Where a cross trainer's foot arm turns on its crank pin, a cover must hide the outer side of the joint from fingers and clothing. Take the pin's axis and the arm's middle plane as datum. The arm's eye is 57 mm across and reaches 20 mm outward; a washer and screw head bring that to 28 mm. From the eye runs a flat-oval tube, 50 mm high and 25 mm wide, with an M4 thread in its side 66 mm from the pin. A second cover closes the inner side and meets this one at the middle plane. The handlebar's covers pass 57 mm outside that plane. Knocks from shoes and drips of sweat are the only loads. Yearly need: 8,000.

The cover is a shell, injection moulded in grey ABS, which stands knocks and sweat and needs no paint. The walls are an even 2.5 mm, with 1.5° of draft and a 12 mm rounded edge that won't catch clothing.

In plan it is 80 mm wide and reaches from 40 mm in front of the pin to 104 mm along the arm, so it clears the eye and takes in the screw. The main shell is 33 mm high. A round, hollow dome, 48 mm across, rises over the screw head to 40 mm, still 17 mm from the passing handlebar covers.

One M4 screw holds it. It sits in a well whose floor rests on the tube's side, 12.5 mm from the middle plane, so tightening clamps plastic against steel and doesn't bend the shell. The end wall has half of a 51 × 26 mm opening, 0.5 mm clear round the tube.

The part in FreeCAD (millimetres):

```python
"""Joint cover."""

from math import pi, radians, tan
import FreeCAD as App
import Part
from FreeCAD import Vector

WALL, DRAFT = 2.5, 1.5  # the shell's wall, and its draft in degrees
WELL_R = 5.5
CLEAR = 4.6
ARM_TUBE = dict(w=50, h=25)
JOINT_SCREW = 66
JOINT_COVER = dict(x0=-40, x1=104, w=80, r=39)


def outline(inset, z):
    """The rounded rectangle of the cover at height z, drawn in by inset."""
    r = JOINT_COVER["r"]
    left, right = JOINT_COVER["x0"] + r, JOINT_COVER["x1"] - r
    y = JOINT_COVER["w"] / 2 - r
    centres = [(right, y), (left, y), (left, -y), (right, -y)]
    arcs = [
        Part.ArcOfCircle(
            Part.Circle(Vector(cx, cy, z), Vector(0, 0, 1), r - inset),
            i * pi / 2,
            (i + 1) * pi / 2,
        )
        for i, (cx, cy) in enumerate(centres)
    ]
    edges = []
    for i, arc in enumerate(arcs):
        following = arcs[(i + 1) % 4]
        edges.append(arc.toShape())
        edges.append(Part.LineSegment(arc.EndPoint, following.StartPoint).toShape())
    return Part.Wire(edges)


def round_top(solid, radius):
    """Fillet the edges of the topmost face."""
    top = max(solid.Faces, key=lambda face: face.CenterOfMass.z)
    return solid.makeFillet(radius, top.Edges)


def pillow(height, edge, inset=0):
    """A drafted block with a rounded top edge; with inset, the room inside it."""
    z0, z1 = (-1 if inset else 0), height - inset
    top = outline(inset + (z1 - z0) * tan(radians(DRAFT)), z1)
    block = Part.makeLoft([outline(inset, z0), top], True, True)
    return round_top(block, edge - inset)


def cone(r, at, z0, z1, draft):
    """A round pin of radius r at z0 that widens by draft toward z1."""
    height = z1 - z0
    return Part.makeCone(
        r, r + height * tan(radians(draft)), height, Vector(*at, z0)
    )


def joint_form(inset=0):
    z0 = 28 if inset else 29
    cap = round_top(
        cone(24 - inset, (0, 0), z0, 40 - inset, -4), max(3 - inset, 0.6)
    )
    return pillow(33, 12, inset).fuse(cap).removeSplitter()


cover = joint_form().cut(joint_form(WALL))

# A screw well sunk from the outside of the shell, its underside at floor
at, floor = (JOINT_SCREW, 0), ARM_TUBE["h"] / 2
cover = (
    cover.fuse(cone(WELL_R + 2, at, floor, 32, 0.7))
    .cut(cone(WELL_R, at, floor + WALL, 40, 0.7))
    .cut(Part.makeCylinder(CLEAR / 2, WALL + 2, Vector(*at, floor - 1)))
)

half_w, half_h = (ARM_TUBE["w"] + 1) / 2, (ARM_TUBE["h"] + 1) / 2
flat = half_w - half_h
a, b = Vector(80, -flat, -half_h), Vector(80, flat, -half_h)
c, d = Vector(80, flat, half_h), Vector(80, -flat, half_h)
slot = Part.Wire(
    [
        Part.LineSegment(a, b).toShape(),
        Part.Arc(b, Vector(80, half_w, 0), c).toShape(),
        Part.LineSegment(c, d).toShape(),
        Part.Arc(d, Vector(80, -half_w, 0), a).toShape(),
    ]
)
arm = Part.Face(slot).extrude(Vector(40, 0, 0))

result = cover.cut(arm).removeSplitter()
Part.show(result)
```
